A driverless stacker's outer mast is two upright steel channels, open toward each other. This part ties their tops together. Heights are from the floor, sideways positions from the truck's middle.

1. The channels' outer faces are at ±338 mm, each channel is 40 mm wide, and their tops are at 1,735. The part sits against their front faces.
2. The inner mast moves directly behind that plane, so nothing may project backward except the stop screws.
3. Two sensor tower legs bear on its front, which must lie 15 mm ahead of the channels. Each is held by an M8 screw at ±164, height 1,675.
4. An M12 stop screw on each side, at ±240 and height 1,684, reaches back to catch the inner mast if it overruns.
5. Rollers push each channel fore and aft with up to 8.6 kN, as high as 1,552, and tend to twist it.
6. 300 a year.

The channels are open sections, loaded beside their webs, so they twist unless their tops are held. A flat plate across both front faces does that and leaves the space behind it free for the inner mast. I laser-cut it from 15 mm S355, the thickness that brings the tower's seat to the right plane. It is 676 mm long, flush with the channels' outer faces, and welded to them.

It is 88 mm high, from 1,647 to 1,735. That gives each channel a long weld and leaves 31 mm of steel under the M12 holes. All four holes are tapped straight into the plate: 15 mm is 1.25 diameters of thread for the M12 stops, and the M8 tower screws reach 13 mm in, 1.6 diameters. No nuts are needed behind it, where the mast passes.

CAD program (OpenSCAD, mm):

```openscad
// Top crossbar.

$fn = 96;

SIDES = [1, -1];  // left, right
BODY_TOP = 1312;
OUTER_Y = 338;
MAST_TOP = 1735;
WALL_T = 15;
CROSSBAR_H = 88;
MAST_STOP = [240, 1684];
TOWER_Y = 228;
TOWER_LEAN = 10;
TOWER_BOLT_Z = 1675;
eps = 0.1;

function tower_y(z) = TOWER_Y - (z - BODY_TOP) * tan(TOWER_LEAN);

module holes(points, d) {
    for (p = points)
        translate([p[0], p[1], -eps])
            cylinder(d = d, h = WALL_T + 2 * eps);
}

difference() {
    translate([-OUTER_Y, MAST_TOP - CROSSBAR_H, 0])
        cube([2 * OUTER_Y, CROSSBAR_H, WALL_T]);
    holes([for (s = SIDES) [s * tower_y(TOWER_BOLT_Z), TOWER_BOLT_Z]], 8);
    holes([for (s = SIDES) [s * MAST_STOP[0], MAST_STOP[1]]], 12);
}
```
